Behind a voltage transformer panel, 600 mm wide, this wall closes a chamber that receives arc gas from the tank above through a 100 mm hole, and it must let that gas out to the rear only. From the panel's centre line and the floor, the gas leaves by a tear-open flap of 510 × 290 × 0.8 mm, which lies on the wall's outside, centred 230 mm up, and is held along its top and at its lower corners; the frame's flanges, from 270 to 300 mm on each side, take 4.8 mm tapping screws at ±282 mm, 60 and 710 mm up. The tank begins 770 mm up, and the next panels stand 300 mm to each side; the room is damp, and 300 are needed a year.

The wall has to stay put while its flap gives way. At 2 mm against 0.8 mm it is (2 / 0.8)³ = 16 times as stiff as the flap for the same width, but the flap opens only when its welds tear, and until then the wall carries the flap's load too.

Behind the flap is an opening of 480 × 260 mm, which leaves 15 mm of lap all round for the welds. Its 0.12 m² is about 16 times the 0.0079 m² of the tank's 100 mm hole, so the rear outlet doesn't throttle the gas. The opening's corners have a 10 mm radius.

A flat plate will do only if it is screwed down along both long edges, because it lies on the rear of the frame's flanges and the gas pushes it off them. Two screws a side, 650 mm apart, are too few. At 1 kPa the two 57 mm strips beside the opening would have to carry 27.4 N m at its upper edge, which is 27,400 / (114 × 2² / 6) = 360 N/mm², and DC01 yields at 280 at most. Each lower corner of the flap would then pull with only about 30 N, far too little to tear a weld, so the wall would bend away first and let hot gas out along its sides. The wall therefore has six screws a side, at 60, 190, 320, 450, 580 and 710 mm up. The frame's flanges have holes only for the lowest and the highest, so their designer is asked for four more a side, 3.8 mm wide, at 190, 320, 450 and 580 mm. With screws 130 mm apart, the two strips carry about 5.4 × 130² / 10 = 9,100 N mm at 10 kPa, which is 9,100 / 76 = 120 N/mm², and DC01 bears at least 140. Each of the twelve screws then holds about 340 N, which a 4.8 mm tapping screw bears in a 2 mm flange; the wall may bulge between them, but its sides stay shut. Each lower corner of the flap then pulls with 10,000 × 0.48 × 0.26 / 4 = 310 N, and whether that tears its weld is still open. Before the wall is made, a welded sample has to be pulled, and if the weld holds at 310 N, it must be made smaller until it tears below that. The model still lacks the flap's welds.

The plate is laser-cut from DC01, 594 × 766 mm, which keeps it 3 mm from the neighbouring panels and 2 mm below the tank. Twelve 5.5 mm holes give the 4.8 mm screws 0.35 mm of play all round. The flap is welded on first, then both are powder-coated against the damp.

The part in CadQuery (millimetres):

```python
"""VT rear sheet."""

import cadquery as cq

SHEET = 2  # enclosure

WIDTH = 600
FLOOR = 770  # underside of the tank
FLANGE_HOLE = 18  # screws and studs in a post's flange, from the panel's edge
REAR_SCREW = 60
SCREWS_A_SIDE = 6  # arc gas pushes the sheet off the flanges
RELIEF_EDGE = 60
RELIEF_H = 260
RELIEF_Z = 230

sheet = (
    cq.Workplane("XZ", origin=(0, 0, FLOOR / 2))
    .rect(WIDTH - 6, FLOOR - 4)
    .extrude(-SHEET)
    .edges("|Y")
    .fillet(2)
)

rear_screws = (
    cq.Workplane("XZ", origin=(0, 0, FLOOR / 2))
    .rarray(WIDTH - 2 * FLANGE_HOLE, (FLOOR - 2 * REAR_SCREW) / (SCREWS_A_SIDE - 1), 2, SCREWS_A_SIDE)
    .circle(5.5 / 2)
    .extrude(-SHEET)
)

relief = (
    cq.Workplane("XZ", origin=(0, 0, RELIEF_Z))
    .rect(WIDTH - 2 * RELIEF_EDGE, RELIEF_H)
    .extrude(-SHEET)
    .edges("|Y")
    .fillet(10)
)

result = sheet.cut(rear_screws).cut(relief)
```
